Sheets of one shape, 160 to a stack 80 mm long, make the stator core of a six-pole servo motor, so 1.6 million are needed a year. Inside turns a 40 mm rotor whose magnets put about 0.75 T into the air gap over 50° a pole, at up to 350 Hz, and 18 slots must each take 30 wires of 0.8 mm with their insulation. Outside is an aluminium seat of 71.97 to 72.00 mm that reaches 100 °C and must still grip the stack; should it let go, a 4 mm pin, entering radially at one place to 34.5 mm from the axis, has to hold 11.3 Nm, and a moulded cover at the stack's rear end needs something to clock it.

The sheet is stamped from 0.5 mm M400-50A on a progressive die. A bore of 41 mm leaves 0.5 mm of air.

Teeth are 3.8 mm wide with parallel sides. Each collects the flux of a 7.16 mm pitch, so it carries 0.75 × 7.16 / 3.8 = 1.4 T. The yoke behind the round slot floors is 4.55 mm deep and carries half a pole's flux at 0.75 × 20 × 0.873 / 2 / 4.55 = 1.4 T. The slot mouths are 2 mm wide, enough for the wires to be pulled in.

The outside is 72.1 mm, a shrink fit, with limits of 72.07 and 72.16 mm, as the sheet grows while its die wears. The smallest sheet is 0.07 mm larger than the widest seat. At 100 °C the aluminium gives back 0.063 mm of it, so only 0.007 mm is left at worst: still tight, but no sheet may be smaller than 72.07 mm.

One notch, 4.05 mm wide and 34.5 mm from the axis at its floor, does two jobs. At the rear end it clocks the cover. Nine sheets turned by 240° bring it under the pin, while slots and the three weld grooves still line up. Notch and grooves lie behind teeth, where the yoke is deepest.

The model, in FreeCAD:

```python
"""Stator lamination."""

import math
import FreeCAD as App
import Part
from FreeCAD import Vector

SLOTS = 18
SLOT_PITCH = 360 / SLOTS
SHEET_T = 0.5
STATOR_SEAT = 72
SHRINK_FIT = 0.1
STATOR_BORE = 41
TOOTH_W, SLOT_MOUTH, SLOT_NECK, SLOT_TOP, SLOT_FLOOR = 3.8, 2, 21.2, 22, 31.5
WELD_GROOVES, WELD_GROOVE_R, WELD_GROOVE_OUT = 3, 1.5, 0.3
PIN_NOTCH = 4.05
PIN_FLOOR = 34.5
NOTCH_R = 0.3


def polar(r, angle):
    return r * math.cos(math.radians(angle)), r * math.sin(math.radians(angle))


def slope(angle):
    return math.tan(math.radians(angle))


def slot_half(x, inset=0.0):
    """Half the width of the slot on +X between its parallel teeth."""
    return x * slope(SLOT_PITCH / 2) - (TOOTH_W / 2 + inset) / math.cos(math.radians(SLOT_PITCH / 2))


def slot_flank(inset, top):
    """From top to where the flank meets the slot's round floor."""
    return [(x, slot_half(x, inset)) for x in (top, SLOT_FLOOR - SLOT_R - (SLOT_R - inset) * FLANK_SINE)]


def round_ended(side, tip):
    """The points of one side and their mirror images, closed by an arc through (tip, 0)."""
    other = [(x, -y) for x, y in side]
    points = [Vector(x, y, 0) for x, y in [*reversed(side), *other]]
    sides = Part.makePolygon(points)
    arc = Part.Arc(points[-1], Vector(tip, 0, 0), points[0]).toShape()
    return Part.Face(Part.Wire(sides.Edges + [arc]))


FLANK_SINE = math.sin(math.radians(SLOT_PITCH / 2))
SLOT_R = (SLOT_FLOOR * FLANK_SINE - TOOTH_W / 2) / (1 + FLANK_SINE)
SLOT_SIDE = [(STATOR_BORE / 2 - 1, SLOT_MOUTH / 2), (SLOT_NECK, SLOT_MOUTH / 2), *slot_flank(0, SLOT_TOP)]
NOTCH_ANGLE, NOTCH_SHAPE = SLOT_PITCH / 2, (STATOR_SEAT - 2 * PIN_FLOOR, PIN_NOTCH, NOTCH_R)  # behind a tooth, where the yoke is deepest
WELD_GROOVE_AT = [polar(STATOR_SEAT / 2 + WELD_GROOVE_OUT, NOTCH_ANGLE + 360 * (k + 0.5) / WELD_GROOVES) for k in range(WELD_GROOVES)]

ORIGIN, AXIS = Vector(0, 0, 0), Vector(0, 0, 1)

# the seam of the rim lies in the notch
disc = Part.makeCylinder((STATOR_SEAT + SHRINK_FIT) / 2, SHEET_T).rotated(ORIGIN, AXIS, NOTCH_ANGLE)
bore = Part.makeCylinder(STATOR_BORE / 2, SHEET_T)

slot = round_ended(SLOT_SIDE, SLOT_FLOOR).extrude(Vector(0, 0, SHEET_T))
slots = [slot.rotated(ORIGIN, AXIS, k * SLOT_PITCH) for k in range(SLOTS)]

grooves = [Part.makeCylinder(WELD_GROOVE_R, SHEET_T, Vector(x, y, 0)) for x, y in WELD_GROOVE_AT]

length, width, radius = NOTCH_SHAPE
notch = Part.makeBox(length, width, SHEET_T, Vector(STATOR_SEAT / 2 - length / 2, -width / 2, 0))
notch = notch.makeFillet(radius, [e for e in notch.Edges if abs(e.Length - SHEET_T) < 1e-6])
notch = notch.rotated(ORIGIN, AXIS, NOTCH_ANGLE)

result = disc.cut(bore).cut(slots).cut(grooves + [notch])
Part.show(result)
```
